A thin ball bearing carries a rotary table on a fixed aluminium spigot. This part holds the bearing's inner race down. Heights are from the race's upper face.

1. The race has a 50.8 mm bore and measures about 55 mm outside. It rests on a shoulder below and may be up to 0.13 mm under its nominal width.
2. The spigot's top lies at -2.55. It has a 31.5 mm bore, through which a 30 mm hub turns, and six M3 threads on a 44 mm circle.
3. The turning table passes at +1.85.
4. Tilting of 17 N m tries to lift the race, so at least 1.3 kN must hold it down at any race width.
5. It must not touch the outer race or the seals.
6. Greased and indoors; 1,200 a year.

Only 1.85 mm is free above the race, so the flange over it is 1.4 mm thick and the six M3 screws are countersunk. That leaves 0.45 mm to the table. The flange is 53.8 mm across, which bears on the race's face and stays inside its rim. A 50.74 mm pilot centres the ring in the race.

A flat ring would land on the spigot and leave a narrow race loose. This one touches the race first. A heel round the bore, 1.6 mm wide, stands 0.13 mm above the spigot when the race has its full width. It limits how far the screws can dish the ring, and a race 0.13 mm under still meets the flange. Between heel and pilot the underside is relieved by 0.2 mm.

The ring works as a spring, so it is 42CrMo4, bought tempered. Heel, pilot and clamping face are turned in one chucking, which keeps those hundredths.

The part in build123d (millimetres):

```python
"""Inner ring. Its pilot enters the inner race, and its flange clamps the race on the shoulder below; its heel, round the bore, lands on the spigot and limits its dishing.
The heel's underside is on z = 0, 2.42 under the upper face of a race of full width, and the flange is up. BEARING_Z, BEARING_TOP, SPIGOT_TOP, INNER_Z and INNER_TOP are heights over the base of the spigot's housing."""

import math
from build123d import *

M3_CLEAR = 3.4
EDGE = 0.4  # broken edges and lead-ins
MOUTH = 0.3  # chamfer at the mouth of a hole
HUB_D = 30
BEARING_ID = 50.8
BEARING_W = 6.35
BEARING_Z = 31.8
BEARING_TOP = BEARING_Z + BEARING_W
INNER_SHOULDER_D = BEARING_ID + 3
PILOT_PLAY = 0.06
HEEL, CLAMP_GAP = 1.6, 0.2  # the ring bears on the race outside its screws and on the heel inside them, and is relieved between the two
INNER_HEEL_GAP = 0.13  # the whole of the race's tolerance on width: the ring bears on the race before its heel lands
SPIGOT_TOP = BEARING_Z + 3.8
HUB_ROOM_D = HUB_D + 1.5
RING_SCREWS = 6  # tightened crosswise to 1 N m
INNER_PCD = 44
INNER_SINK_D = 6.8
INNER_Z, INNER_TOP = SPIGOT_TOP + INNER_HEEL_GAP, BEARING_TOP + 1.4


def polar(r, degrees):
    return r * math.cos(math.radians(degrees)), r * math.sin(math.radians(degrees))


def circle_of(pcd, count, start=0):
    return [polar(pcd / 2, start + 360 * k / count) for k in range(count)]


INNER_HOLES = circle_of(INNER_PCD, RING_SCREWS)
INNER_T, INNER_PILOT_L, INNER_PILOT_D = INNER_TOP - INNER_Z, BEARING_TOP - INNER_Z, BEARING_ID - PILOT_PLAY

bore, pilot, rim = HUB_ROOM_D / 2, INNER_PILOT_D / 2, INNER_SHOULDER_D / 2
with BuildPart() as ring:
    with BuildSketch(Plane.XZ):
        Polygon((bore + MOUTH, 0), (bore + HEEL, 0), (bore + HEEL + CLAMP_GAP, CLAMP_GAP), (pilot - EDGE, CLAMP_GAP), (pilot, CLAMP_GAP + EDGE),
                (pilot, INNER_PILOT_L), (rim, INNER_PILOT_L), (rim, INNER_T - MOUTH),
                (rim - MOUTH, INNER_T), (bore + MOUTH, INNER_T), (bore, INNER_T - MOUTH), (bore, MOUTH), align=None)
    revolve(axis=Axis.Z)
    with Locations(Plane.XY.offset(INNER_T)), Locations(*INNER_HOLES):
        CounterSinkHole(M3_CLEAR / 2, INNER_SINK_D / 2, INNER_T, 90)

result = ring.part
```
